In the pitch hinges of a robot's column, this part holds motor, shaft seal and reducer on one axis; ten are needed a year. Measured backward from the reducer's rear face, it meets a reducer of 142 mm diameter with a 104 mm recess and twelve M5 screws on a 132 mm circle, which run on into a frame plate with a 100 mm bore; a stator of 85 mm diameter, whose stack lies from 9 to 35 mm with 5.5 mm of winding at each end; a 22 x 28 x 4 mm seal that keeps the reducer's grease from the motor; and at 43 mm an end shield with an 85 mm spigot and five M3 screws on a 91 mm circle, at 60, 120, 180, 270 and 300° counterclockwise as seen from the reducer, with 0° midway between two of the reducer's screws. Up to 700 N m passes from the reducer to the frame plate, and about 6 N m from the motor, whose rated torque is 2.85 N m.

The stator, seal and reducer must share an axis, so I turn the housing from 6061 bar, then drill and tap it.

The large torque should hardly load this part. A rim 12 mm thick is clamped between reducer and frame plate, and the twelve screws pass through it. Each position carries 700 / (12 × 0.066) = 884 N by friction.

Behind the rim a barrel fits the plate's 100 mm bore. Round the 85 mm stator it leaves a 7.5 mm wall, enough for the M3 threads in its rear face. The stator is bonded in with 0.05 mm of play on the diameter, and the same bore centres the end shield.

A wall 5.5 mm thick closes the front, 1 mm clear of the winding. Its foremost 3 mm are a pilot that stands in the reducer's recess. The seal sits mostly inside that pilot, so it adds no length.

CAD program (build123d, mm):

```python
"""Hinge housing. The reducer's rear face lies at z = -39, and backward is -z."""

import math
from collections import namedtuple
from functools import cache
from build123d import *

Kit = namedtuple("Kit", "name motor gap rotor_bore winding barrel circle brake brake_nm board")
SMALL = Kit("Small", 50, 35, 26, 4, 64, 56, 42, 0.6, 64)
LARGE = Kit("Large", 85, 66, 51, 5.5, 100, 91, 72, 3, 99)
Joint = namedtuple("Joint", "name core form size ratio seat width ring ring_circle spline spline_circle teeth m ring_screws spline_screws ring_screw kit stack motor_nm rated peak speed grams")
WRIST = Joint("Wrist", "Wrist", "flat cup", 17, 100, 70, 23.5, 19, 64, 57, 51, 43, 3, 8, 8, 25, SMALL, 8, 0.25, 16, 36, 150, (265, 135, 60, 85, 33))  # grams: fixed ring, output, wave generator, stator, rotor
SHOULDER_JOINT = Joint("Shoulder", "Shoulder", "high-torque hat", 25, 160, 110, 34, 28, 102, 86, 77, 64, 4, 12, 16, 35, SMALL, 25, 0.75, 80, 200, 90, (600, 500, 170, 175, 80))
HINGE = Joint("Hinge", "Hinge", "high-torque cup", 40, 160, 142, 39, 34, 132, 118, 100, 102, 5, 12, 16, 55, LARGE, 26, 2.85, 340, 700, 20, (1600, 1300, 550, 500, 230))
HOUSING_RIM = 12
WEB = 2.5
SHIELD_T = 4
BRAKE_PLATE = 2.5
SPACER_L = 16
SEAL = (22, 28, 4)
HOUSING_POCKET = (86, 9)
SEAT_SCREWS = (60, 150, 210, 300)
WRIST_SCREWS = (90, 135, 225, 270)
SEAT_DOWEL = (6, 12)
SEAT_DOWELS = (90, 270)
SPIGOT_DOWEL_DEPTH = 8
STACK_SCREWS, SHIELD_SCREWS = (60, 180, 300), (120, 270)
FIT = 0.04
WIDE_FIT = 0.1
GLUE = 0.05
PITCH = {2: 0.4, 3: 0.5, 4: 0.7, 5: 0.8, 6: 1, 8: 1.25, 12: 1.75}
CLEARANCE = {2: 2.4, 3: 3.4, 4: 4.5, 5: 5.5, 6: 6.6, 8: 9}
UP = (0, 0, 1)
DOWN = (0, 0, -1)
Bore = namedtuple("Bore", "at along d depth tap blind ream sink head seat", defaults=(False, False, False, 0, 0, 0))


def sin(degrees):
    return math.sin(math.radians(degrees))


def cos(degrees):
    return math.cos(math.radians(degrees))


def polar(r, angle, z=0):
    return (r * cos(angle), r * sin(angle), z)


def circle_of(d, count, z, start=0):
    return [polar(d / 2, start + 360 * k / count, z) for k in range(count)]


def tapped(points, along, m, depth, blind=True):
    return [Bore(Vector(p), Vector(along), m, depth, tap=True, blind=blind) for p in points]


def clear(points, along, m, depth, head=0, seat=0):
    """Clearance holes; head and seat give a counterbore."""
    return [Bore(Vector(p), Vector(along), CLEARANCE[m], depth, head=head, seat=seat) for p in points]


def radial(d, z, angles, frame=Location()):
    """Points on a cylinder, each with the way toward its axis."""
    return [((frame * Pos(polar(d / 2, a, z))).position, way(frame, polar(-1, a))) for a in angles]


def reamed(places, d, depth):
    return [Bore(p, n, d, depth, ream=True) for p, n in places]


def way(frame, direction):
    return (frame * Pos(direction)).position - frame.position


def drill(**groups):
    """Cuts the named groups of holes into the piece in hand. A blind thread ends in its core hole."""
    tools = []
    for h in (h for group in groups.values() for h in group):
        r, above = h.d / 2, 1
        side = [(r, -above)]
        if h.sink:
            side = [(h.sink / 2 + above, -above), (r, h.sink / 2 - r)]
        if h.head:
            side = [(h.head / 2, -above), (h.head / 2, h.seat), (r, h.seat)]
        if h.blind:
            core, deep = (h.d - PITCH[h.d]) / 2, h.depth + 2 * PITCH[h.d]
            side += [(r, h.depth), (core, h.depth), (core, deep), (0, deep + 0.36 * core)]
        else:
            side += [(r, h.depth + 0.6), (0, h.depth + 0.6)]
        half = Face(Wire.make_polygon([(x, 0, z) for x, z in [(0, -above), *side]]))
        tools.append(Plane(h.at, z_dir=h.along).location * Solid.revolve(half, 360, Axis.Z))
    add(tools, mode=Mode.SUBTRACT)
    return groups


def broken(profile, edge=0.4):
    """A half section (r, z) with every square outside corner chamfered."""
    corners = [Vector(*p) for p in profile]
    turn = sum(a.cross(b).Z for a, b in zip(corners, corners[1:] + corners[:1]))
    points = []
    for before, p, after in zip(corners[-1:] + corners[:-1], corners, corners[1:] + corners[:1]):
        a, b = before - p, after - p
        size = min(edge, 0.4 * a.length, 0.4 * b.length)
        if p.X > 0 and b.cross(a).Z * turn > 0 and abs(a.dot(b)) < 1e-6 and size > 0.15:
            points += [p + a.normalized() * size, p + b.normalized() * size]
        else:
            points.append(p)
    return [(round(p.X, 3), round(p.Y, 3)) for p in points]


def turn(profile, edge=0.4, mode=Mode.ADD):
    """Revolves a half section (r, z) about z into the piece in hand."""
    points = broken(profile, edge)
    revolve(Face(Wire.make_polygon([(r, 0, z) for r, z in points])), Axis.Z, mode=mode)
    return points


def ring(bore, d, z0, z1):
    return [(bore / 2, z0), (d / 2, z0), (d / 2, z1), (bore / 2, z1)]


def finished(builder, holes=None, profile=None):
    """The piece, with its table of holes and its turned profile."""
    piece = builder.part
    piece.holes, piece.profile = holes or {}, profile
    return piece


def stations(j):
    """Heights in a cartridge: housing's face, front and rear of the stator's stack, housing's rear, board's near side."""
    front = -j.width - WEB - 1 - j.kit.winding
    rear = front - j.stack - j.kit.winding - 2.5
    return -j.width, front, front - j.stack, rear, rear - SHIELD_T - BRAKE_PLATE - SPACER_L


def seat_play(j):
    return WIDE_FIT if j is SHOULDER_JOINT else FIT


def is_cup(j):
    return j.form.endswith("cup")


def seat_dowels(j):
    """Angles of the radial dowels; at the wrist the screws' friction holds the peak torque."""
    return () if j is WRIST else SEAT_DOWELS


def ring_screws(j, z):
    return circle_of(j.ring_circle, j.ring_screws, z, 180 / j.ring_screws)


def housing_screws(j):
    """Angles of the radial screws, which pass between the reducer's."""
    return WRIST_SCREWS if j is WRIST else SEAT_SCREWS


def housing_pocket(j):
    """Inner and outer diameter, floor and mouth of the pocket behind a shoulder housing's rim."""
    mouth = -j.width - HOUSING_RIM
    return j.kit.barrel + 1, HOUSING_POCKET[0], mouth + HOUSING_POCKET[1], mouth


def joint_housing(j):
    face, front, _, rear, _ = stations(j)
    k, seat, pilot = j.kit, (j.seat - seat_play(j)) / 2, (j.teeth + (2 if is_cup(j) else -4) - FIT) / 2
    wall = (j.seat - k.motor) / 2
    with BuildPart() as housing:
        profile = turn([(SEAL[1] / 2, face + 3), (pilot, face + 3), (pilot, face), (seat, face), (seat, face - HOUSING_RIM), ((k.barrel - FIT) / 2, face - HOUSING_RIM), ((k.barrel - FIT) / 2, rear),
                        ((k.motor + GLUE) / 2, rear), ((k.motor + GLUE) / 2, front), (k.motor / 2 - 1.2, front), (k.motor / 2 - 1.2, face - WEB), (12.5, face - WEB), (12.5, face + 3 - SEAL[2]), (SEAL[1] / 2, face + 3 - SEAL[2])])
        if j is SHOULDER_JOINT:
            turn(ring(*housing_pocket(j)), 0, Mode.SUBTRACT)
        holes = dict(stack=tapped([polar(k.circle / 2, a, rear) for a in STACK_SCREWS + SHIELD_SCREWS], UP, 3, 7.5))
        if j is HINGE:
            holes["reducer"] = clear(ring_screws(j, face), DOWN, j.m, HOUSING_RIM)
        else:
            holes["reducer"] = tapped(ring_screws(j, face), DOWN, j.m, j.ring_screw - j.ring + 1.2)
            holes["radial"] = [Bore(p, n, 4, wall + 1.2 if wall < 11 else 8.8, tap=True, blind=wall >= 11) for p, n in radial(j.seat, face - HOUSING_RIM / 2, housing_screws(j))]
            holes["dowel"] = reamed(radial(j.seat, face - HOUSING_RIM / 2, seat_dowels(j)), SEAT_DOWEL[0], SPIGOT_DOWEL_DEPTH)
        drill(**holes)
    return finished(housing, holes, profile)


@cache
def cached(build, size):
    return build(size)


result = cached(joint_housing, HINGE)
```
